This gear links the two 5:1 stages in a toy's gearbox. It turns freely on a fixed steel pin of 1 mm diameter, in grease, at 6,000 rpm.

Positions are along the pin from the gearbox's middle plane. The inner thrust face is at 5.3 mm, the outer one at 10.25 mm. An acetal pinion drives it: 10 teeth, shift +0.35, from 8.6 to 10.4 mm. It drives an acetal wheel of 50 teeth, shift −0.35, from 6.3 to 7.8 mm. Both mates are on 9 mm centres, module 0.3, 20°.

The driven wheel's shaft is 1.5 mm thick and runs on past our gear; a 2.4 mm collar on it ends at 8.3 mm. From 8.45 mm on, the shaft runs in the cover's bearing, which is hollowed to 7.85 mm from our pin's axis to let our gear pass. Peak torque is 3 mN·m. Yearly need: 100,000. Keep it light, since the whole toy should weigh 40 g.

Two 5:1 meshes give 50 teeth on the driven side and 10 on the driving side, moulded as one piece so no joint has to pass the torque. Both mates are acetal, so I use nylon: unlike plastics wear each other less.

The wheel is 1.3 mm wide from 8.8 mm, which puts it 0.5 mm beyond the collar. Its tips pass the 1.5 mm shaft by 0.55 mm, and the hollowed bearing round it by 0.15 mm. The small gear fills the space from 5.45 to 8.8 mm. End play is 0.15 mm at each side, and the 1.05 mm bore runs with 0.05 mm.

The small teeth carry 3/1.5 = 2 N over 1.5 mm of contact, about 15 MPa at the root.

To save mass and keep the moulding even, the web is 0.8 mm thick with six 3.2 mm windows. A 5 mm hub keeps the full width at the outer thrust face.

CAD program (build123d, mm):

```python
"""Compound gear."""

from functools import cache
from math import acos, cos, degrees, radians, sin, tan
from build123d import *

MODULE, PINION_TEETH, WHEEL_TEETH, SHIFT, BACKLASH = 0.3, 10, 50, 0.35, 0.08
BOX_HALF = 5.3
BOX_OUT = 11.3
IDLER_X = 8.8
WHEEL_WIDTH = 1.3
WHEEL_WEB = 0.8
PIN_D = 1
RUN_PLAY, END_PLAY, LEAD_IN = 0.05, 0.15, 0.2  # bores and teeth are greased
DRAFT = 1
Z = Vector(0, 0, 1)


def heading(angle):
    return Vector(cos(radians(angle)), sin(radians(angle)), 0)


@cache
def gear_outline(teeth, shift):
    """Involute teeth of 20 degrees; one points along x. The backlash comes off the wheel."""
    pitch = MODULE * teeth / 2
    base, root, tip = pitch * cos(radians(20)), pitch - MODULE * (1.25 - shift), pitch + MODULE * (1 + shift)
    involute = lambda a: degrees(tan(a) - a)
    thick = 90 / teeth + degrees((shift * MODULE * tan(radians(20)) - (BACKLASH / 2 if shift < 0 else 0)) / pitch)
    half = lambda r: thick + involute(radians(20)) - involute(acos(min(base / r, 1)))
    at = lambda r, a: heading(a) * r
    low = max(root, base)
    with BuildSketch() as tooth:
        with BuildLine():
            for way in (-1, 1):
                ThreePointArc(*[at(r, way * half(r)) for r in (low, (low + tip) / 2, tip)])
            Line(at(tip, -half(tip)), at(tip, half(tip)))
            Polyline(at(low, -half(low)), at(root - 0.2, -half(low)), at(root - 0.2, half(low)), at(low, half(low)))
        make_face()
    with BuildSketch() as outline:
        Circle(root)
        with PolarLocations(0, teeth):
            add(tooth.sketch)
    return outline.sketch


def tube(centres, diameter, z0, z1, draft=DRAFT, mode=Mode.ADD):
    """Round bosses or holes along z in the part being built. They have their diameter at z0 and narrow toward z1; a negative draft widens them."""
    change = 2 * abs(z1 - z0) * tan(radians(draft))
    low, high = (diameter, diameter - change) if z1 > z0 else (diameter - change, diameter)
    with Locations(*[(x, y, (z0 + z1) / 2) for x, y in centres]):
        if draft:
            Cone(low / 2, high / 2, abs(z1 - z0), mode=mode)
        else:
            Cylinder(diameter / 2, abs(z1 - z0), mode=mode)


def raised(sketch, z0, z1, draft=DRAFT, mode=Mode.ADD):
    """The sketch, drawn from z0 to z1 with draft, in the part being built."""
    way = Z if z1 > z0 else -Z
    faces = [face if face.normal_at().dot(way) > 0 else -face for face in (Pos(0, 0, z0) * sketch).faces()]
    extrude(faces, abs(z1 - z0), dir=way, taper=draft, mode=mode)


def lead_in(centres, diameter, z, way, mode=Mode.SUBTRACT):
    """Chamfers the mouths at z of bores that run on up (way 1) or down."""
    tube(centres, diameter + 2 * LEAD_IN, z, z + way * 1.5 * LEAD_IN, 45, mode)


AXIS = [(0, 0)]
WHEEL_RIM = MODULE * WHEEL_TEETH / 2 - 1.4
WHEEL_WINDOWS, WHEEL_WINDOW_D = [tuple(heading(turn) * (WHEEL_RIM - 1.8))[:2] for turn in range(30, 360, 60)], 3.2

with BuildPart() as gear:
    raised(gear_outline(WHEEL_TEETH, -SHIFT), IDLER_X, IDLER_X + WHEEL_WIDTH, 0)
    tube(AXIS, 2 * WHEEL_RIM, IDLER_X + WHEEL_WIDTH, IDLER_X + WHEEL_WEB, 0, Mode.SUBTRACT)
    tube(AXIS, PIN_D + 4, IDLER_X, IDLER_X + WHEEL_WIDTH, 0)
    raised(gear_outline(PINION_TEETH, SHIFT), BOX_HALF + END_PLAY, IDLER_X, 0)
    tube(AXIS, PIN_D + RUN_PLAY, 0, BOX_OUT, 0, Mode.SUBTRACT)
    lead_in(AXIS, PIN_D + RUN_PLAY, BOX_HALF + END_PLAY, 1)
    tube(WHEEL_WINDOWS, WHEEL_WINDOW_D, 0, BOX_OUT, 0, Mode.SUBTRACT)

result = gear.part
```
